- Holds a gearmotor beside an upright lead screw and lets a fitter tighten the belt between them.
- Datum: the screw's axis; x right, y rearward. The plate lies on a block spanning x = ±60.
- Block threads: M5 at x = -40 and 44, y = -40 and 14. An 8 mm shaft rises at the datum.
- Motor: axis at (-86.3, -17), hanging below. Pilot 18 × 2 mm, four M3 threads on a 26 mm circle, 0.43 kg.
- Belt adjustment: at least 1 mm each way.
- Loads: 84 N belt pull, 23 mm above the block.
- A cover encloses the plate. Its inside reaches x = 57.5, y = -51.5 to about 31, and a 34.5 mm radius round the motor. It needs an M4 thread in the right edge at y = -8 and an M2.5 thread at (-90, 1).
- 30 a year, in a clean room.

Belt tension needs one sliding part, and moving the motor is simpler than adding an idler. Four slots let this plate shift 1.5 mm each way along x, nearly in line with the belt. A 16 mm window still clears the screw's shaft by 2.5 mm at either end of that slide.

I mill it from 8 mm of 6061 aluminium. The belt's 84 N acts 19 mm above mid-thickness, making 1.6 N m. Across the motor bore about 48 × 8 mm of metal remains, so the stress is near 3 MPa; belt pretension can double that safely. The thickness also leaves 2 mm on either side of the M4 thread in the edge.

The outline follows the cover with 1.5 mm of air. Only a pad at the right edge reaches the wall, to take its screw. The pad's flanks lean and blend, so the cutter runs through without stopping. All upright holes are cut from the top.

The part in build123d (millimetres):

```python
"""Motor plate. The origin lies on the block's top, 14 mm in front of the lead screw's axis; x is right, y rearward, z up."""

import math
from typing import NamedTuple
from build123d import *

UP = (0, 0, 1)
RIGHT = (1, 0, 0)
CAP = "ISO4762"
BUTTON = "ISO7380"
COUNTERSUNK = "ISO10642"
PITCH = {1.6: 0.35, 2: 0.4, 2.5: 0.45, 3: 0.5, 4: 0.7, 5: 0.8, 6: 1, 8: 1.25}
CLEARANCE = {1.6: 1.8, 2: 2.4, 2.5: 2.9, 3: 3.4, 4: 4.5, 5: 5.5, 6: 6.6, 8: 9}
COUNTERBORE = {2: 4.4, 2.5: 5, 3: 6.5, 4: 8, 5: 10, 6: 11, 8: 15}
WASHER = {4: (4.3, 9, 0.8), 5: (5.3, 10, 1), 6: (6.4, 12, 1.6)}  # bore, outside, thickness
GRID = 40


def frame(origin, z, x=None):
    """A place with its z along the given way."""
    return Location(Plane(origin=origin, x_dir=x, z_dir=z))


def each(frames, *places):
    """The same places in every one of the frames."""
    return [at * place for at in frames for place in places]


def polar(radius, degrees):
    return radius * math.cos(math.radians(degrees)), radius * math.sin(math.radians(degrees))


class Screws(NamedTuple):
    """A set of like screws. grip: from the head's seat to the start of the female thread; sunk: depth of the counterbore."""
    standard: str
    d: float
    length: float
    grip: float
    seats: list
    sunk: float = 0

    def on(self, *frames):
        """The set repeated in each of the frames."""
        return self._replace(seats=each(frames, *self.seats))

    def within(self, place):
        """The set as a piece that stands at place sees it."""
        return self.on(place.inverse())

    @property
    def size(self):
        return self.standard, self.d, self.length

    @property
    def washers(self):
        return each(self.seats, Pos(0, 0, -WASHER[self.d][2]))

    @property
    def nuts(self):
        return each(self.seats, Pos(0, 0, -self.grip))


UPRIGHT_W = 120
UPRIGHT_D = 80
Z_SCREW = Pos(0, 14)
Z_THREAD = 12
DECK_T, BELT_COVER_H, BELT_COVER_WALL, BELT_COVER_NOSE, BELT_COVER_BACK = 8, 44, 2.5, 37, ((60, 42), (0, 49))
BELT_COVER_HOLES = [(-90, 15), (-83, -4)]
BELT_CENTRES = 87.98
Z_MOTOR_Y = BELT_COVER_NOSE - UPRIGHT_D / 2
BELT_WAY = 180 + math.degrees(math.asin((Z_SCREW.position.Y - Z_MOTOR_Y) / BELT_CENTRES))
Z_MOTOR = Z_SCREW * Pos(*polar(BELT_CENTRES, BELT_WAY))
Z_BOSS = (18, 2)
Z_MOTOR_SCREWS = Screws(CAP, 3, 10, 4.5, [Pos(*polar(13, 45 + 90 * k), 4.5) for k in range(4)], sunk=DECK_T - 4.5)
DECK_SCREWS = Screws(CAP, 5, 20, DECK_T + WASHER[5][2], [Pos(x, y, DECK_T + WASHER[5][2]) for x in (-40, 44) for y in (-26, 28)])
DECK_SHIFT = 1.5  # the motor plate slides by this each way to tighten the belt
DECK_WINDOW = Z_THREAD + 2 * DECK_SHIFT + 1
BELT_COVER_SCREWS = Screws(BUTTON, 4, 10, BELT_COVER_WALL, [frame((UPRIGHT_W / 2, 6, DECK_T / 2), RIGHT)])
BELT_PILLAR_SCREW = Screws(CAP, 2.5, 12, 6, [Pos(*BELT_COVER_HOLES[0], DECK_T + 6)], sunk=BELT_COVER_H)


def outline(points):
    """A face through (x, y) or (x, y, corner radius)."""
    flat = [point[:2] for point in points]
    clockwise = sum((b[0] - a[0]) * (b[1] + a[1]) for a, b in zip(flat, flat[1:] + flat[:1])) > 0
    with BuildSketch(mode=Mode.PRIVATE) as face:
        Polygon(*(flat[::-1] if clockwise else flat), align=None)
        for x, y, radius in [point for point in points if len(point) == 3]:
            fillet(face.vertices().sort_by_distance((x, y, 0))[0], radius)
    return face.sketch


def prism(points, start, end, plane=Plane.XY, mode=Mode.ADD):
    """An outline on a plane, extruded from start to end along its normal."""
    extrude(plane.offset(start) * outline(points), amount=end - start, dir=plane.z_dir, mode=mode)


def rod(d, start, end, at=(Pos(),), mode=Mode.ADD):
    """A cylinder from start to end along the z of each place."""
    with Locations(*each(at, Pos(0, 0, (start + end) / 2))):
        Cylinder(d / 2, abs(end - start), mode=mode)


def bore(d, start, end, at=(Pos(),)):
    rod(d, start, end, at, Mode.SUBTRACT)


def clear(*sets):
    """Clearance holes, with counterbore or countersink, for sets of screws."""
    for screws in sets:
        bore(CLEARANCE[screws.d], 0, -screws.grip, screws.seats)
        if screws.sunk:
            bore(COUNTERBORE[screws.d], 0, screws.sunk, screws.seats)
        if screws.standard == COUNTERSUNK:
            with Locations(*screws.seats):
                Cone(screws.d / 2, 1.12 * screws.d, 0.62 * screws.d, align=(Align.CENTER, Align.CENTER, Align.MAX), mode=Mode.SUBTRACT)


def thread_depth(screws):
    """From the head's seat to the end of a blind thread, a pitch and a half past the screw's tip."""
    return screws.length + math.ceil(3 * PITCH[screws.d]) / 2


def tap(*sets, through=0):
    """Tapped holes for sets of screws: blind, with the drill's run-out, or through a wall of that thickness."""
    for screws in sets:
        pitch = PITCH[screws.d]
        end = screws.grip + through if through else thread_depth(screws)
        bore(screws.d, -screws.grip, -end, screws.seats)
        if not through:
            bore(screws.d - pitch, -end, -end - 2 * pitch, screws.seats)


def belt_cover_plan(inset):
    """The cover's outline, round about the motor, drawn in by inset."""
    nose, (corner, crown) = Vector(Z_MOTOR.position), BELT_COVER_BACK
    reach = Vector(crown) - nose
    tangent = math.degrees(math.atan2(reach.Y, reach.X) + math.acos(BELT_COVER_NOSE / reach.length))
    back, tip, front = [nose + polar(BELT_COVER_NOSE, angle) for angle in (tangent, 180, 270)]
    with BuildSketch(mode=Mode.PRIVATE) as plan:
        with BuildLine():
            Polyline(front, (UPRIGHT_W / 2, front.Y), corner, crown, back)
            ThreePointArc(back, tip, front)
        make_face()
        if inset:
            offset(amount=-inset, kind=Kind.INTERSECTION)
        fillet(plan.vertices().sort_by(Axis.Y)[-1], 150 - inset)
        fillet(plan.vertices().sort_by(Axis.X)[-2:], 2)
    return plan.sketch


with BuildPart() as plate:
    extrude(belt_cover_plan(BELT_COVER_WALL + DECK_SHIFT), amount=DECK_T, dir=UP)
    pad = UPRIGHT_W / 2 - BELT_COVER_WALL  # for the cover's screw; its flanks lean, so that the cutter runs through
    prism([(pad - 2 * DECK_SHIFT, -GRID / 2 - 4), (pad, 6 - GRID / 2, 8), (pad, GRID / 2 - 6, 8), (pad - 2 * DECK_SHIFT, GRID / 2 + 4)], 0, DECK_T)
    fillet(plate.edges().filter_by(Axis.Z).filter_by(lambda edge: abs(edge.center().X - pad + DECK_SHIFT) < 0.01 and abs(edge.center().Y) < GRID / 2), 8)
    bore(Z_BOSS[0], 0, DECK_T, [Z_MOTOR])
    bore(DECK_WINDOW, 0, DECK_T, [Z_SCREW])
    clear(Z_MOTOR_SCREWS.on(Z_MOTOR))
    with BuildSketch():
        with Locations(*[(seat.position.X, seat.position.Y) for seat in DECK_SCREWS.seats]):
            SlotCenterToCenter(2 * DECK_SHIFT, CLEARANCE[DECK_SCREWS.d])
    extrude(amount=DECK_T, mode=Mode.SUBTRACT)
    tap(BELT_COVER_SCREWS)
    tap(BELT_PILLAR_SCREW, through=DECK_T)

result = plate.part
```
